A small air cylinder swings on a cross shaft. This part carries the shaft's right end on a machine post.

Sizes are from the pivot axis and from the part's inner face, which looks toward the cylinder:
- The shaft end reaches 8.9 mm outward from the inner face. It runs in a bronze bush, 11.175 mm outside and 7.94 mm long.
- The post's face is 19.05 mm behind the axis. It has a No. 10 tapped hole 9.5 mm above the axis and two 3.97 mm dowels, 6.3 mm below and 15.9 mm above, standing 6.5 mm proud. All three lie 4.25 mm outward of the inner face.
- The cylinder passes 0.65 mm from the inner face, so nothing may stand out there.
- Thrust: 669 N down and 571 N up, reversing each stroke and tilting up to 30° either way.
- Indoors, dusty. 1,000 a year.

Thrust that reverses every stroke would work a single bolt loose if friction alone held it. So the two dowels take it: about 335 N each on 12.4 mm², or 27 MPa. The bolt only draws the back onto the post. With the thrust tilted 30° it sees about 1.5 kN, which suits a No. 10.

I mill the block from free-cutting steel flat bar and blacken it. It is 31.75 mm square, so its back reaches 11.1 mm below and 20.65 mm above the axis and gives the bolt a lever against tipping. It is 8.5 mm thick: the whole bush fits inside, and the shaft end still shows by 0.4 mm.

The bush seat is reamed to 11.11 mm, a press fit of 0.065 mm. The dowel seats are drilled 8.5 mm deep and reamed for 7 mm, so the dowels don't bottom. The bolt hole runs from front to back and leaves 1.4 mm of steel over the bush seat.

The part in build123d (millimetres):

```python
"""Pivot block. One No. 10 bolt draws its back onto a post of the machine; two dowels there line it up and take the thrust in shear."""

import math
from build123d import *

DOWN = (Align.CENTER, Align.CENTER, Align.MAX)
EDGE = 0.4  # broken edges
LEAD_IN = 0.3  # chamfers where one piece enters another
DRILL_POINT = 118
SCREW_CLEAR = 5.1  # free fit for a No. 10 screw
BLOCK_W, BLOCK_T = 31.75, 8.5  # square
BLOCK_FRONT, BLOCK_BELOW = 12.7, 11.1  # from the pivot to the front and to the lower face
BLOCK_R = 0.8
BOLT_RISE = 9.5  # fixing hole above the pivot
DOWEL_D, DOWEL_SPAN = 3.97, 22.2  # seats in the back for two 5/32 in dowels of the machine
DOWEL_DRILL, DOWEL_REAMED, DOWEL_DRILLED = 3.8, 7, 8.5
BUSH_SEAT = 11.11


def point_height(d):
    return d / 2 / math.tan(math.radians(DRILL_POINT / 2))


with BuildPart() as block:
    with BuildSketch(Plane.YZ):
        with Locations((-BLOCK_FRONT, -BLOCK_BELOW)):
            RectangleRounded(BLOCK_W, BLOCK_W, BLOCK_R, align=(Align.MIN, Align.MIN))
        Circle(BUSH_SEAT / 2, mode=Mode.SUBTRACT)
    extrude(amount=BLOCK_T)
    chamfer(block.faces().filter_by(Axis.X).edges(), EDGE)
    with Locations(Plane.XZ.offset(BLOCK_FRONT)):
        with Locations((BLOCK_T / 2, BOLT_RISE)):
            CounterSinkHole(SCREW_CLEAR / 2, SCREW_CLEAR / 2 + LEAD_IN, counter_sink_angle=90)
    with Locations(Plane((BLOCK_T / 2, BLOCK_W - BLOCK_FRONT, BLOCK_W / 2 - BLOCK_BELOW), x_dir=(0, 0, 1), z_dir=(0, 1, 0))):
        with GridLocations(DOWEL_SPAN, 0, 2, 1):
            CounterSinkHole(DOWEL_D / 2, DOWEL_D / 2 + LEAD_IN, DOWEL_REAMED, counter_sink_angle=90)
            Cylinder(DOWEL_DRILL / 2, DOWEL_DRILLED, align=DOWN, mode=Mode.SUBTRACT)
            with Locations((0, 0, -DOWEL_DRILLED)):
                Cone(0, DOWEL_DRILL / 2, point_height(DOWEL_DRILL), align=DOWN, mode=Mode.SUBTRACT)

result = block.part
```
